Lever that turns a servo's rotation into the pull of two throttle cables on an aircraft engine.

- Servo shaft: 10 mm, with one flat 4 mm from its centre. It ends 2.8 mm above a 14 mm shoulder and has an M5 thread in its end, for a screw with a 15 mm washer.
- Swing: 70 degrees, half to each side of the line square to the cables. At mid-swing the shaft's flat lies parallel to the cables and faces away from them.
- Both cables end on one 4 mm pin and need 65 mm of travel.
- Cable adjusters hang 50 mm to the side of the shaft's axis, in the cables' direction; the lever must stay short of them.
- Torque: 3 N m rated, 6 N m peak.
- Engine bay: heat, oil and vibration. No play may develop.

Quantity: 20 a year.

The travel fixes the radius: 65 / (2 x sin 35°) = 56.7 mm, so the cable hole lies 57 mm from the shaft. The arm is flat and is cut by laser from 304 stainless sheet, which needs no coating in oil and heat.

At 3 mm it stands 0.2 mm proud of the shaft's end, so the screw clamps it onto the shoulder. With about 3.5 kN of clamp, friction at 0.15 and 6 mm radius holds 3.2 N m, the rated torque. The flat sets the angle. A thinner sheet would leave the arm loose on its flat.

At the peak the clamp alone would let the arm slip: the hole clears the flat by 0.08 mm, so the arm would turn about 1.5 degrees, 1.5 mm at the cables, before the flat stopped it. It is therefore fitted with heat-resistant, gap-filling retaining compound on the shaft, which fills that clearance. Both faces are degreased and primed with the compound's activator, as it cures slowly on stainless steel; the screw is tightened while it is wet, and the throttle stays still until it has cured. Over 70 mm² at 5 mm radius, 10 MPa of shear adds 3.5 N m, which makes 6.7 with the clamp.

It tapers from 22 mm wide at the shaft to 13 mm at the cable hole, following the bending. Across the shaft hole, 6 N m gives under 30 MPa. The tip ends 7 mm past the cable hole and sweeps up to about 40 mm, clear of the adjusters.

The model, in build123d:

```python
"""Throttle arm."""

import math
from functools import cache
from build123d import *

X, Y, Z = Vector(1, 0, 0), Vector(0, 1, 0), Vector(0, 0, 1)
CUT = Mode.SUBTRACT
ARM_T = 3
ARM_R = 57


def at(point, way=Z, x=None):
    """A place whose z points along way."""
    return Location(Plane(Vector(point), x_dir=x, z_dir=way))


def chain(points, closed=True):
    """Lines through (u, v) or (u, v, corner radius)."""
    spots, ends = [Vector(*p[:2]) for p in points], []
    for i, p in enumerate(points):
        here, radius = spots[i], p[2] if len(p) > 2 else 0
        if not radius:
            ends.append((here, None, here))
            continue
        a, b = (spots[i - 1] - here).normalized(), (spots[(i + 1) % len(spots)] - here).normalized()
        half = math.radians(a.get_angle(b)) / 2
        ends.append((here + a * (radius / math.tan(half)), here + (a + b).normalized() * (radius / math.sin(half) - radius), here + b * (radius / math.tan(half))))
    edges = []
    for i, (start, middle, end) in enumerate(ends):
        if middle is not None:
            edges.append(Edge.make_three_point_arc(start, middle, end))
        onward = ends[(i + 1) % len(ends)][0]
        if (closed or i + 1 < len(ends)) and (onward - end).length > 1e-6:
            edges.append(Edge.make_line(end, onward))
    return Wire(edges)


def box(u0, u1, v0, v1, r=0):
    """The corners of a rectangle."""
    return [(u0, v0, r), (u1, v0, r), (u1, v1, r), (u0, v1, r)]


def mirrored(half):
    """A whole outline from its half at positive u."""
    return [*half, *[(-p[0], *p[1:]) for p in reversed(half)]]


def pad(outline, axis, start, end, mode=Mode.ADD):
    """Sketches an outline across an axis (X: y, z; Y: x, z; Z: x, y) and extrudes it from start to end."""
    plane = Plane.YZ if axis == X else Plane.XZ if axis == Y else Plane.XY
    extrude(Pos(axis * start) * (plane * Face(chain(outline))), amount=abs(end - start), dir=axis * (end - start), mode=mode)


def holes(points, d, way, reach=12):
    """Holes along way, which reach so far to both sides of each point."""
    with Locations(*[at(p, way) for p in points]):
        Cylinder(d / 2, 2 * reach, mode=CUT)


def flatted_hole(reach):
    """For a 10 mm shaft with a flat."""
    with BuildPart() as hole:
        Cylinder(5.08, 2 * reach)
        pad(box(-6, 6, -6, -4.08), Z, -reach, reach, CUT)
    add(hole.part, mode=CUT)


@cache
def make_throttle_arm():
    """Goes onto its shaft with retaining compound, which fills the hole's clearance."""
    with BuildPart() as arm:
        pad(mirrored([(12, -12, 10), (6, ARM_R + 7, 5)]), Z, 0, ARM_T)
        flatted_hole(4)
        holes([(0, ARM_R, 0)], 4.5, Z)
    return arm.part


result = make_throttle_arm()
```
